Shoulder and elbow of a robot arm each turn on a reducer at one side and a ball bearing at the other. This part carries the bearing and lets the cables through the joint.

Measured outward from the link's flat face:
- the link has a 56 mm H7 bore and six M3 threads on a 65 mm circle, for button-head screws with heads 1.65 mm high;
- the bearing is 40 x 52 x 7, its inner ring 44 mm outside, and lies from 7.5 to 14.5 mm;
- its housing, 57 mm across, sits in the upper arm's cheek and begins at 6 mm; so does the cheek round it, out to 77 mm across, and beyond that the cheek begins at 5 mm;
- radial load is 1 kN, and the seat must run within 0.04 mm of the pilot;
- a cable bundle of up to 14 mm bends as it enters and leaves;
- a 4 mm gauge pin must reach the link on the 65 mm circle, midway between screws.

Two per arm: 400 a year.

Running true matters most here, and all working surfaces are round, so the journal is turned, then drilled. 7075-T6 gives the thin end strength; it is anodised.

A 4 mm long pilot enters the link. The flange is 74 mm across and 4.4 mm thick, 1.6 mm short of the housing and the cheek round it. Its M3 heads are sunk so that they don't stand out into that gap. A 43 mm shoulder touches only the bearing's inner ring, and the 40.01 mm seat makes a light press fit.

The bore is 30 mm, about twice the largest bundle, and flares to 40 mm inside and 36 mm outside, so the cables bend over no sharp edge. At the thinnest, about 2.4 mm of wall remains under the bearing.

Six 5 mm holes lie between the screws. Whichever way round the journal is fitted, the gauge pin finds one.

The model, in build123d:

```python
"""Journal."""

import math
from typing import NamedTuple
from build123d import *

def polar(r, angle, about=(0, 0)):
    return about[0] + r * math.cos(math.radians(angle)), about[1] + r * math.sin(math.radians(angle))


def ring(pattern, start=None, about=(0, 0)):
    """The spots of (circle, number, ...); unless told otherwise they straddle the x axis."""
    circle, count = pattern[:2]
    return [polar(circle / 2, (180 / count if start is None else start) + 360 * k / count, about) for k in range(count)]


PITCH = {2: 0.4, 2.5: 0.45, 3: 0.5, 4: 0.7, 5: 0.8, 8: 1.25, 12: 1.5}
CLEAR = {2: 2.4, 2.5: 2.9, 3: 3.4, 4: 4.5, 5: 5.5}
LEAD_IN = 0.5
SLIP = 0.03
PRESS = 0.02
DATUM = 4


class Holes(NamedTuple):
    """A pattern of holes from the height mouth to the height end. kind: drill, flat (a counterbore), ream or tap."""
    spots: list
    d: float
    mouth: float
    end: float
    kind: str = "drill"
    plane: Plane = Plane.XY


SUPPORT_BEARING = (40, 52, 7)
JOURNAL_PILOT, JOURNAL_FLANGE, JOURNAL_SHOULDER, JOURNAL_BORE = (56, -4), (74, 4.4), (43, 7.5), 30  # diameter, height
JOURNAL_FIXING = (65, 6, 3)
JOURNAL_END = JOURNAL_SHOULDER[1] + SUPPORT_BEARING[2] + LEAD_IN
JOURNAL_HOLES = [Holes(ring(JOURNAL_FIXING, 0), 6.5, JOURNAL_FLANGE[1], 2.4, "flat"), Holes(ring(JOURNAL_FIXING, 0), CLEAR[3], 2.4, -1),
                 Holes(ring(JOURNAL_FIXING), DATUM + 1, JOURNAL_FLANGE[1], -1)]
CUT = Mode.SUBTRACT


def axis_of(plane, at=(0, 0)):
    return Axis(plane.from_local_coords((*at, 0)), plane.z_dir)


def half_section(profile, plane=Plane.XY, at=(0, 0)):
    """The sketch of (diameter, height) corners, to be revolved about the plane's normal."""
    return Face(Wire.make_polygon([plane.from_local_coords((at[0] + d / 2, at[1], z)) for d, z in profile]))


def first_drill(holes):
    """The drill that goes first, and how much deeper than the tap or reamer it runs."""
    if holes.kind == "tap":
        return holes.d - PITCH[holes.d], 2 * PITCH[holes.d]
    return (round(holes.d - 0.22, 1), 1) if holes.kind == "ream" else (holes.d, 0)


def drilled(*patterns):
    for holes in patterns:
        way, (core, further) = math.copysign(1, holes.end - holes.mouth), first_drill(holes)
        point = 0 if holes.kind == "flat" else core / 2 * math.tan(math.radians(20))
        profile = [(0, holes.mouth), (holes.d, holes.mouth), (holes.d, holes.end), *([(core, holes.end), (core, holes.end + way * further)] if further else []), (0, holes.end + way * (further + point))]
        add([Solid.revolve(half_section(profile, holes.plane, at), 360, axis_of(holes.plane, at)) for at in holes.spots], mode=CUT)


def spigot(d, tip, root):
    """A shaft's end with its lead-in, from the tip to the shoulder."""
    return [(d - 2 * LEAD_IN, tip), (d, tip + math.copysign(LEAD_IN, root - tip)), (d, root)]


def turned(outside, inside):
    return half_section(outside + inside[::-1])


JOURNAL = ([*spigot(JOURNAL_PILOT[0] - SLIP, JOURNAL_PILOT[1], 0), (JOURNAL_FLANGE[0], 0), JOURNAL_FLANGE, (JOURNAL_SHOULDER[0], JOURNAL_FLANGE[1]), JOURNAL_SHOULDER,
            *spigot(SUPPORT_BEARING[0] + PRESS / 2, JOURNAL_END, JOURNAL_SHOULDER[1])[::-1]],
           [(JOURNAL_BORE + 10, JOURNAL_PILOT[1]), (JOURNAL_BORE, 1), (JOURNAL_BORE, JOURNAL_END - 4), (JOURNAL_BORE + 6, JOURNAL_END)])

with BuildPart() as journal:
    revolve(turned(*JOURNAL), Axis.Z)
    drilled(*JOURNAL_HOLES)

result = journal.part
```
